Most of a coating machine's electrics sit on one plate that is drawn out at the rear by hand, on two runners 20 mm wide at x ±170 mm from its centre, with M5 threads at y ±280; the runners hold it 8 mm above the floor, between frame tubes 380 mm apart and behind a cross tube at y -302. It carries about 5 kg: a DIN rail along x -88, cable ducts along x -172 and -4, a drive bracket at (98, 193), a circuit board at (85, -222), a mains filter at (85, 266), an earth bar at (-36, 205), two air valves with their screws at y 275 about x -52 and -128, a cable bracket screwed down at (143, -20), two cable tie mounts at (-4, 228) and (-88, -280), a power supply at (103, -95) with M3 threads in its base, and an 80 mm fan at (-105, 188) that blows up through it. The yearly need is 60.

Someone has to pull this plate out with everything on it, so weight counts. In aluminium it is 370 x 590 x 5 mm and 2.9 kg; steel of that size would be 8.4 kg. The 5052 sheet is laser cut, then drilled and tapped, and needs no paint.

There is only 8 mm below it, and nobody can hold a nut there. Nearly everything is therefore screwed from above into 32 tapped holes, and 5 mm of plate gives M4 seven turns. The power supply has its threads in its own base, so its two M3 screws come from below, where their low heads fit.

The runners support both long edges, with 320 mm free between them. Under 49 N spread evenly the plate sags 5 x 49 x 320³ / (384 x 70,000 x 590 x 5³ / 12) = 0.05 mm.

The width leaves 5 mm to each tube, and the front edge stops 7 mm from the cross tube. The fan blows through a 77 mm hole.

CAD program (FreeCAD, mm):

```python
"""Bay plate."""

import FreeCAD as App
import Part
from FreeCAD import Vector

BAY = (370, 590, 5)
BAY_SCREW = (170, 280)
BAY_R = 5
FAN_HOLE = 77
DIN_X = -88
DIN_Y = -70
DUCT_X = (-172, -4)
DUCT_Y = -60
DRIVE_X = 98
DRIVE_Y = 208
SUPPLY_AT, FILTER_AT, EARTH_AT, FAN_AT, FAN_PITCH = (103, -95), (85, 266), (-36, 205), (-105, 188), 71.5
GAS_VALVE_AT = (-52, 266)
VACUUM_VALVE_AT = (-128, 266)
BOARD_AT, BOARD = (85, -222), (90, 130)
BOARD_INSET = 5
CABLE_BRACKETS = {"drive": (128, -20)}  # it stands on the bay plate
CLEARANCE = {2.5: 2.9, 3: 3.4, 4: 4.5, 5: 5.5, 6: 6.6, 8: 9}


def grid(xs, ys):
    xs, ys = (v if isinstance(v, (list, tuple)) else [v] for v in (xs, ys))
    return [(x, y) for x in xs for y in ys]


def pair(middle, offset):
    return [middle - offset, middle + offset]


def row(middle, pitch, count):
    return [middle + pitch * (k - (count - 1) / 2) for k in range(count)]


BAY_BOLTS = grid(pair(0, BAY_SCREW[0]), pair(0, BAY_SCREW[1]))
DIN_BOLTS = grid(DIN_X, row(DIN_Y, 170, 3))
DUCT_BOLTS = grid(DUCT_X, row(DUCT_Y, 180, 3))
DRIVE_BRACKET_BOLTS = grid(row(DRIVE_X, 55, 3), DRIVE_Y - 15)
SUPPLY_BOLTS = grid(pair(SUPPLY_AT[0], 39), SUPPLY_AT[1])
FILTER_BOLTS = grid(pair(FILTER_AT[0], 37.5), FILTER_AT[1])
BOARD_BOLTS = grid(pair(BOARD_AT[0], BOARD[0] / 2 - BOARD_INSET), pair(BOARD_AT[1], BOARD[1] / 2 - BOARD_INSET))
AIR_VALVE_BOLTS = [p for x, y in (GAS_VALVE_AT, VACUUM_VALVE_AT) for p in grid(pair(x, 17.5), y + 9)]
EARTH_BOLTS = grid(EARTH_AT[0], pair(EARTH_AT[1], 28))
FAN_BOLTS = grid(pair(FAN_AT[0], FAN_PITCH / 2), pair(FAN_AT[1], FAN_PITCH / 2))
CABLE_BRACKET_BOLTS = {name: grid(x + 15, pair(y, 6)) for name, (x, y) in CABLE_BRACKETS.items()}
TIES = {
    "filter tie": (DUCT_X[1], 228),
    "link tie": (DIN_X, -280),
}


def drill(points, d):
    """Cutters that go right through the plate."""
    return [Part.makeCylinder(d / 2, BAY[2] + 2, Vector(x, y, -BAY[2] - 1)) for x, y in points]


plate = Part.makeBox(BAY[0], BAY[1], BAY[2], Vector(-BAY[0] / 2, -BAY[1] / 2, -BAY[2]))
plate = plate.makeFillet(BAY_R, [e for e in plate.Edges if e.BoundBox.ZLength > BAY[2] / 2])

holes = drill([FAN_AT], FAN_HOLE)
holes += drill(BAY_BOLTS, CLEARANCE[5])
holes += drill(SUPPLY_BOLTS, CLEARANCE[3])
# Tapped holes, at thread diameter
for bolts in (BOARD_BOLTS, AIR_VALVE_BOLTS):
    holes += drill(bolts, 3)
for bolts in (DIN_BOLTS, DUCT_BOLTS, DRIVE_BRACKET_BOLTS, FILTER_BOLTS, EARTH_BOLTS, FAN_BOLTS, CABLE_BRACKET_BOLTS["drive"], TIES.values()):
    holes += drill(bolts, 4)

result = plate.cut(holes)
Part.show(result)
```
